Upper body of a floor-dusting robot. Datum: floor under the centre, +y forward, angles from +x.
- Room: 260 mm across, 75 mm high.
- Base: lip of radius 113.3, up to z = 10.5. Six 2.6 x 8 screws come from below at radius 98, every 60° from +x; their towers locate the shell at z = 25.
- Top panels: radius 104.5, z = 55 to 58. Six 8 mm hooks at -25, 25, 73, 107, 155 and 205° and two 5 mm hooks at 254 and 286° catch at z = 45.5.
- The rear panel lifts by fingertip at -y; a spare pad, 111 x 56 x 8 folded, lies under it. Its two 12 mm tongues at x = ±40 reach under the front panel to y = 3.5; it must not slide further forward, or its hooks let go.
- Button sleeve: 20.1 x 15.1 at (0, 21.5).
- The front panel leaves a scallop of R10 at (0, 104) to mark the front.
- A pressed-in nut at (0, -47.8), top at z = 10.1, must stay down. The battery door's M2.5 screw comes up through it to z = 11.1.
- A 50 N push on the top goes to the battery bay's roof, z = 20.9, around (±15, 6).
- 200,000 a year.

A large visible cover with many fixings suits one ABS moulding. The wall is 1.5 mm with 1° of draft, 115 mm in radius at its foot.

The deck is sunk to z = 55, so the panels lie inside a rounded rim with a 3 mm groove. Slots through the deck lead to the catches. The rear pair flare, because those hooks swing outward as the panel tilts. A notch in the rim and a scoop down to z = 52 let a finger in.

The pad's recess is 112 x 56 mm and 9 mm deep. From its floor a post runs down to 0.3 mm over the nut. Two props end 0.2 mm over the bay's roof, so a push closes that gap before the deck bends far. Six cored posts with 2.1 mm pilots take the screws.

Two windows in the front of the deck, hidden by the panel, save about 14 g. A 13.5 mm knob marks the front. Seven rear vents need the mould's only slide.

The part in build123d (millimetres):

```python
"""Shell."""

from functools import cache
from math import radians, tan
from build123d import *

WALL = 1.5
RIB = 1.0
DRAFT = 1.0
FINE_DRAFT = 0.5  # on ribs, bores and guides
LEAD_IN = 0.3
PLAY, SNAP_PLAY = 0.2, 0.15
SPRUE_HOLE, SHELL_SPRUE_Y = 4, 9  # shell and base are fed in the middle, and their sprues drilled away
SCREW_L = 8
PILOT_D = 2.1
BOSS_D = 5.5
BODY_R = 115
SKIRT_Z, DECK_Z, TOP_Z = 6.5, 55, 58
UNDER_DECK = DECK_Z - WALL
RIM_IN_R, RIM_OUTER_ROUND, RIM_INNER_ROUND = 107.5, 4.3, 2
KNOB_Y, KNOB_D, KNOB_Z, KNOB_ROUND, KNOB_DRAFT, PLINTH_Z = 104, 13.5, 65, 1.8, 4, 56.2
DISH_R, DISH_DEPTH = 20, 0.4
NOTCH_W, NOTCH_R = 41, 110.5
SCOOP_W = 31
SCOOP_R = 99
SCOOP_Z = 52
NUB_ANGLE, NUB_W, NUB_OUT, NUB_H = 27, 6, 2, 5  # on the foot of the right wall
VENTS, VENT_PITCH, VENT_W, VENT_ROUND = 7, 7, 3, 0.5
VENT_H, VENT_Z = 8, 16
LEDGE_R, SPOKE_W, WINDOW_Y, WINDOW_ROUND = 93, 40, 7, 6
BIN_L, BIN_W, BIN_Y, BIN_Z, BIN_ROUND = 112, 56, -42, 46, 12  # recess under the hatch
POSTS, POST_R, POST_CORE_D = 6, 98, 4
DECK_RIB_X, DECK_RIB_T, DECK_RIB_Z, PROP_Y, PROP_D = 15, 1.2, 48, 6, 9
COVER_R = 104.5
UNDER_COVER = TOP_Z - WALL
SCALLOP_R = 10
HATCH_Y = 1
SEAM = 0.5
TONGUE_X = 40
TONGUE_W = 12
TONGUE_L = 3
TONGUE_END = HATCH_Y - SEAM + TONGUE_L
COVER_HOOKS, HATCH_HOOKS = (-25, 25, 73, 107, 155, 205), (254, 286)  # degrees from +x
HOOK_W = 8
CATCH_Z = 45.5
CATCH_R = COVER_R + PLAY
LATCH_SLOT_W = 7
LATCH_FLARE = 0.8
BUTTON_Y = 21.5
CAP_L = 17.5
CAP_W = 12.5
CAP_ROUND = 1.6
SLEEVE_WALL = 1.1
SLEEVE_L, SLEEVE_W, SLEEVE_ROUND = CAP_L + 2 * (PLAY + SLEEVE_WALL), CAP_W + 2 * (PLAY + SLEEVE_WALL), CAP_ROUND + PLAY + SLEEVE_WALL
TOWER_Z = 25
CELLS, CELL_PITCH, BAY_Y, ROOF_Z = 4, 15.2, -8, 19.4
BAY_W = CELLS * CELL_PITCH
DOOR_W = BAY_W + 3.8
DOOR_SCREW_Y = BAY_Y - DOOR_W / 2 - 7.5
DOOR_SEAT_Z = 5.1
NUT_H = 2
NUT_Z = DOOR_SEAT_Z + 2 * WALL
KEEPER_D, KEEPER_BORE, KEEPER_DRAFT, KEEPER_Z, KEEPER_WEB_Z = 5.2, 3, 2, NUT_Z + NUT_H + LEAD_IN, 20  # the shell's post over the nut
UP = (Align.CENTER, Align.CENTER, Align.MIN)
CUT = Mode.SUBTRACT


def lean(height, draft=DRAFT):
    return abs(height) * tan(radians(draft))


def outline(points, plane=Plane.XZ):
    """A closed sketch through points; a third number rounds that corner."""
    with BuildSketch(plane, mode=Mode.PRIVATE) as sketch:
        Polygon(*[point[:2] for point in points], align=None)
        for x, y, radius in (point for point in points if len(point) == 3):
            fillet(sketch.vertices().sort_by_distance((x, y, 0))[0], radius)
    return sketch.sketch


def post(d, z0, z1, draft=DRAFT, mode=Mode.ADD):
    """A round boss or hole, d across at z0, that narrows by its draft toward z1."""
    radii = d / 2, d / 2 - lean(z1 - z0, draft)
    with Locations((0, 0, min(z0, z1))):
        if draft:
            Cone(*(radii if z1 > z0 else radii[::-1]), abs(z1 - z0), align=UP, mode=mode)
        else:
            Cylinder(d / 2, abs(z1 - z0), align=UP, mode=mode)


def slab(length, width, z0, z1, radius=0, draft=DRAFT, mode=Mode.ADD, edge=0):
    """A rib, block or pocket, length by width at z0, that narrows by its draft toward z1; edge rounds it there."""
    with BuildPart(mode=Mode.PRIVATE) as block:
        with BuildSketch(Plane.XY.offset(z0)):
            RectangleRounded(length, width, radius) if radius else Rectangle(length, width)
        extrude(amount=z1 - z0, taper=draft)
        if edge:
            fillet(block.edges().group_by(Axis.Z)[-1 if z1 > z0 else 0], edge)
    add(block.part, mode=mode)


def bore(d, z0, z1, draft=0):
    """A hole from z0 to z1, with a lead-in at z0."""
    post(d, z0, z1, draft, CUT)
    post(d + 2 * LEAD_IN, z0, z0 + (LEAD_IN if z1 > z0 else -LEAD_IN), 45, CUT)


def sector(points, width, z0, z1, draft=FINE_DRAFT):
    """A short piece of a ring on +x, width across at z0."""
    with BuildPart(mode=Mode.PRIVATE) as piece:
        revolve(outline(points), Axis.Z)
        with Locations((points[0][0], 0)):
            slab(30, width, z0, z1, draft=draft, mode=Mode.INTERSECT)
    return piece.part


def turned(angles):
    return Locations(*[Rot(0, 0, angle) for angle in angles])


RIM_OUT_R = BODY_R - lean(TOP_Z - SKIRT_Z)
PROP_Z = ROOF_Z + WALL + PLAY
SHELL_INSIDE = [(0, UNDER_DECK), (RIM_IN_R + WALL - LEAD_IN, UNDER_DECK), (RIM_IN_R + WALL, UNDER_DECK + LEAD_IN),
                (RIM_IN_R + WALL + 0.1, TOP_Z - WALL, RIM_INNER_ROUND - WALL), (RIM_OUT_R - WALL, TOP_Z - WALL, RIM_OUTER_ROUND - WALL), (BODY_R - WALL, SKIRT_Z)]


def deck_openings():
    """The two windows beside the spoke, and the one that locates the bezel's sleeve."""
    with BuildSketch(Plane.XY.offset(UNDER_DECK), mode=Mode.PRIVATE) as openings:
        Circle(LEDGE_R)
        with Locations((0, WINDOW_Y)):
            Rectangle(2 * BODY_R, BODY_R, align=(Align.CENTER, Align.MIN), mode=Mode.INTERSECT)
        Rectangle(SPOKE_W, 2 * BODY_R, mode=CUT)
        fillet(openings.vertices(), WINDOW_ROUND)
        with Locations((0, BUTTON_Y)):
            RectangleRounded(SLEEVE_L + PLAY, SLEEVE_W + PLAY, SLEEVE_ROUND)
    return openings.sketch


def plinth(inset, foot):
    """The raised floor of the scallop round the knob, or the hollow under it."""
    with BuildPart(mode=Mode.PRIVATE) as floor:
        with Locations((0, KNOB_Y)):
            post(2 * (SCALLOP_R - SEAM - inset), foot, PLINTH_Z - inset)
        post(2 * (RIM_IN_R + 1 - inset), UNDER_DECK, TOP_Z, mode=Mode.INTERSECT)
    return floor.part


def scoop(grow, top):
    """The hollow that leads from the rim's notch under the hatch's edge, or the wall round it."""
    floor = SCOOP_Z - grow
    return sector([(SCOOP_R - grow, top), (SCOOP_R - grow + 0.2, floor), (COVER_R + 1.5 + grow / 2, floor), (NOTCH_R - 1.2 + grow / 2, top)], SCOOP_W + 2 * grow, top, floor, 3)


def latch_slot():
    """The flared way in for one of the hatch's hooks."""
    return sector([(CATCH_R + LATCH_FLARE, DECK_Z), (CATCH_R + 0.1, CATCH_Z), (CATCH_R - 2.3, CATCH_Z), (CATCH_R - 2.8, DECK_Z)], LATCH_SLOT_W, DECK_Z, CATCH_Z)


@cache
def shell_as_moulded():
    with BuildPart(mode=Mode.PRIVATE) as shell:
        # Wall, rounded rim and sunken deck
        revolve(outline([(BODY_R, SKIRT_Z), (RIM_OUT_R, TOP_Z, RIM_OUTER_ROUND), (RIM_IN_R + 0.1, TOP_Z, RIM_INNER_ROUND),
                         (RIM_IN_R, DECK_Z), (0, DECK_Z), *SHELL_INSIDE]), Axis.Z)
        # Finger notch in the rear rim, with the rim filled under it
        with turned([270]):
            add(sector([(RIM_IN_R, UNDER_DECK), (RIM_OUT_R - 1, UNDER_DECK), (RIM_OUT_R - 1, DECK_Z), (NOTCH_R + 0.5, TOP_Z - 1), (RIM_IN_R + 1, TOP_Z - 1)],
                       NOTCH_W + 2 * WALL, TOP_Z, UNDER_DECK, DRAFT))
            add(sector([(COVER_R, DECK_Z), (NOTCH_R - 0.6, DECK_Z), (NOTCH_R + 0.2, TOP_Z + 1), (COVER_R, TOP_Z + 1)], NOTCH_W, TOP_Z + 1, DECK_Z, 8), mode=CUT)
            add(scoop(WALL, UNDER_DECK))
            add(scoop(0, DECK_Z), mode=CUT)
        # Nub on the foot of the wall
        with turned([NUB_ANGLE]), Locations((BODY_R + (NUB_OUT - 1) / 2, 0)):
            slab(NUB_OUT + 1, NUB_W, SKIRT_Z, SKIRT_Z + NUB_H, 0.6, edge=0.4)
        # Knob, dished, on a plinth in the cover's scallop; its hollow opens into the rim's
        with Locations((0, KNOB_Y)):
            post(KNOB_D, DECK_Z, KNOB_Z, KNOB_DRAFT)
        fillet(shell.edges().group_by(Axis.Z)[-1], KNOB_ROUND)
        add(plinth(0, DECK_Z))
        add(plinth(WALL, UNDER_DECK), mode=CUT)
        with Locations((0, KNOB_Y)):
            post(KNOB_D - 2 * WALL, UNDER_DECK, KNOB_Z - DISH_DEPTH - WALL, KNOB_DRAFT, CUT)
            with Locations((0, KNOB_D / 2 - WALL)):
                slab(KNOB_D / 2, 3 * WALL, UNDER_DECK, DECK_Z + 0.5, mode=CUT)
            with Locations((0, 0, KNOB_Z - DISH_DEPTH + DISH_R)):
                Sphere(DISH_R, mode=CUT)
        # Recess under the hatch
        with Locations((0, BIN_Y)):
            slab(BIN_L + 2 * WALL, BIN_W + 2 * WALL, UNDER_DECK, BIN_Z - WALL, BIN_ROUND + WALL, 2, edge=2 * WALL)
            slab(BIN_L, BIN_W, DECK_Z, BIN_Z, BIN_ROUND, 2, CUT, edge=WALL)
        extrude(deck_openings(), WALL, mode=CUT)
        # Post under the recess that keeps the door's nut in its pocket; it is cored from both ends, and takes the screw's tip
        with Locations((0, DOOR_SCREW_Y)):
            post(KEEPER_D, KEEPER_Z + LEAD_IN, BIN_Z - WALL, -KEEPER_DRAFT)
            post(KEEPER_D, KEEPER_Z + LEAD_IN, KEEPER_Z, 45)
            post(KEEPER_BORE, KEEPER_Z, KEEPER_WEB_Z - WALL / 2, KEEPER_DRAFT, CUT)
            post(POST_CORE_D, BIN_Z, KEEPER_WEB_Z + WALL / 2, DRAFT, CUT)
        # Posts for the base's screws, cored from above
        with PolarLocations(POST_R, POSTS):
            post(BOSS_D, TOWER_Z, UNDER_DECK, -DRAFT)
            post(POST_CORE_D, DECK_Z, TOWER_Z + SCREW_L + 1.2, DRAFT, CUT)
            bore(PILOT_D, TOWER_Z, TOWER_Z + SCREW_L)
        # Ribs under the spoke, and props that pass a push on the top down to the cell bay
        for x in (DECK_RIB_X, -DECK_RIB_X):
            with Locations((x, (PROP_Y + KNOB_Y) / 2)):
                slab(DECK_RIB_T, KNOB_Y - PROP_Y, UNDER_DECK, DECK_RIB_Z, draft=FINE_DRAFT)
            with Locations((x, PROP_Y)):
                post(PROP_D, UNDER_DECK, PROP_Z, FINE_DRAFT)
                post(PROP_D - 2 * DECK_RIB_T - 0.2, PROP_Z, UNDER_DECK, FINE_DRAFT, CUT)
        # Stop for the hatch's tongues, which keeps its hooks engaged
        with Locations((0, TONGUE_END + SNAP_PLAY + RIB / 2)):
            slab(2 * TONGUE_X + TONGUE_W, RIB, DECK_Z, UNDER_COVER - PLAY)
        # Slots and catches for the hooks of cover and hatch
        with turned(COVER_HOOKS):
            add(sector([(CATCH_R, DECK_Z), (CATCH_R + 1.4, DECK_Z), (CATCH_R + 1.3, CATCH_Z), (CATCH_R + 0.1, CATCH_Z)], HOOK_W + 3, DECK_Z, CATCH_Z))
            add(sector([(CATCH_R, DECK_Z), (CATCH_R + 0.1, CATCH_Z), (CATCH_R - 2.6, CATCH_Z), (CATCH_R - 2.5, DECK_Z)], HOOK_W + 0.8, CATCH_Z, DECK_Z), mode=CUT)
        with turned(HATCH_HOOKS):
            add(sector([(CATCH_R, DECK_Z), (CATCH_R + 1.3 + LATCH_FLARE, DECK_Z), (CATCH_R + 1.3, CATCH_Z), (CATCH_R + 0.1, CATCH_Z)], LATCH_SLOT_W + 2.4, DECK_Z, CATCH_Z))
            add(latch_slot(), mode=CUT)
        # Vents in the rear wall
        with BuildSketch(Plane.XZ.offset(BODY_R + 1)):
            with Locations((0, VENT_Z)), GridLocations(VENT_PITCH, 0, VENTS, 1):
                RectangleRounded(VENT_W, VENT_H, VENT_ROUND)
        extrude(amount=RIM_IN_R - BODY_R, mode=CUT)
    return shell.part


@cache
def make_shell():
    with BuildPart() as shell:
        add(shell_as_moulded())
        with Locations((0, SHELL_SPRUE_Y)):
            post(SPRUE_HOLE, UNDER_DECK, DECK_Z, 0, CUT)
    return shell.part


result = make_shell()
```
